Behind a tilted touch screen, two straps side by side keep it against its housing when someone presses it. This brief is for the strap. Sizes are in mm from the centre of the lower screw boss's face.
- The upper boss's face lies 118 back and 40 up. Both faces are level and look down; they are 6.5 across and take 2.9 mm screws from below.
- The screen's flat back rises at 22° to the rear. Its middle is 59.2 back and 19.2 up, and it measures 100 along the slope.
- Plugs on the screen's back begin 18 to one side of the strap's centre line.
- One strap must take a press of 5 N at its middle without lasting bend.
- Dry, indoors, 15 to 35 °C.
- Each instrument has two: 6,000 a year.

Both bosses face straight down while the screen leans by 22°. The strap therefore has a sloping middle and two level ends, made with two equal and opposite bends. The slope is 107 mm long, so the whole 100 mm of the screen's back lies flat on it.

It is cut by laser from 1 mm galvanised steel, 12 mm wide, and bent. That needs no tool of its own, and the zinc saves painting a hidden part.

For strength I take it as a beam on two supports, 125 mm apart, with 5 N in the middle: 5 x 125 / 4 = 156 N mm. The section modulus is 12 x 1² / 6 = 2 mm³, so the stress is 78 MPa, low for steel. At half the thickness it would be four times as much.

The 3.4 mm holes give the 2.9 mm screws 0.25 mm of play all round. At 12 mm wide, the strap stays 12 mm clear of the nearest plug.

The model, in FreeCAD:

```python
"""Screen strap.

x is measured from the strap's centre line, y runs to the rear and z up.
The centre of the lower screw boss's face is at (0, 13, 161).
"""

import math
import FreeCAD as App
import Part
from FreeCAD import Vector

SCREEN_AT = (62, 68.5, 189.5)  # this x is from the instrument's middle, and the strap doesn't use it
SCREEN_TILT = 22
DISPLAY = (165, 100, 10)
STRAP_Y = (13, 131)
STRAP_Z = (161, 201)
STRAP_T = 1


def tan(angle):
    return math.tan(math.radians(angle))


X, Z = Vector(1, 0, 0), Vector(0, 0, 1)
SCREEN = App.Placement(Vector(*SCREEN_AT), App.Rotation(X, SCREEN_TILT))


def fillet_at(shape, points, r):
    """Round the edges whose middles are at the points."""
    edges = [e for e in shape.Edges if any((e.CenterOfMass - p).Length < 0.01 for p in points)]
    return shape.makeFillet(r, edges)


a = SCREEN.multVec(Vector(0, 0, -DISPLAY[2] - STRAP_T / 2))
knees = [Vector(0, a.y + (z - STRAP_T / 2 - a.z) / tan(SCREEN_TILT), z - STRAP_T / 2) for z in STRAP_Z]

# The sheet's corners lie on the mitre lines through the knees
mitre = Vector(0, -tan(SCREEN_TILT / 2), 1) * (STRAP_T / 2)
low_top, high_top = [k + mitre for k in knees]
low_bottom, high_bottom = [k - mitre for k in knees]
y_min, y_max = STRAP_Y[0] - 6, STRAP_Y[1] + 6

points = [
    Vector(0, y_min, low_bottom.z),
    low_bottom,
    high_bottom,
    Vector(0, y_max, high_bottom.z),
    Vector(0, y_max, high_top.z),
    high_top,
    low_top,
    Vector(0, y_min, low_top.z),
]
profile = Part.Face(Part.makePolygon(points + points[:1]))
profile.translate(X * -6)
strap = profile.extrude(X * 12)

# Inner and outer bend radii
strap = fillet_at(strap, [low_top, high_bottom], STRAP_T)
strap = fillet_at(strap, [low_bottom, high_top], 2 * STRAP_T)

holes = [Part.makeCylinder(3.4 / 2, STRAP_T, Vector(0, y, z), -Z) for y, z in zip(STRAP_Y, STRAP_Z)]

result = strap.cut(holes)
Part.show(result)
```
